When the top of a drone's body is open, this piece ties the two sides of the opening together, so that hands lifting the 8.9 kg aircraft by its rims can't pull them apart; take the whole weight, 87 N, as a pull along it. It lies on two level ledges, each 14 mm wide, with an M3 thread in each, 84 mm either side of the centre line, and it comes off when the bolts below it need a long driver. Each aircraft has two, so 40 a year.

A straight pull between two screws needs only a flat strip. I rout it from 2 mm phenolic laminate, the same sheet as the floor and deck.

It is 14 mm wide, like the ledges, and has round ends about the screws, so it is 182 mm long and no corner catches a hand or a lead. The holes are 3.4 mm, 168 mm apart. The weakest section is beside a hole: (14 - 3.4) · 2 = 21 mm², so 87 N gives about 4 MPa. The strip is slender and would bow under a push, but the job is to stop the rims spreading. Being the same at both ends and on both faces, it can't be fitted the wrong way.

The model, in CadQuery:

```python
"""Hatch brace."""

import cadquery as cq

CLEAR = {3: 3.4, 4: 4.5}  # ISO 273, medium
BRACE_HALF = 84
BRACE_W = 14
PLATE = 2

brace = (
    cq.Workplane("XY")
    .slot2D(2 * BRACE_HALF + BRACE_W, BRACE_W)
    .extrude(PLATE)
    .faces(">Z")
    .workplane(origin=(0, 0, PLATE))
    .rarray(2 * BRACE_HALF, 1, 2, 1)
    .hole(CLEAR[3])
)

result = brace
```
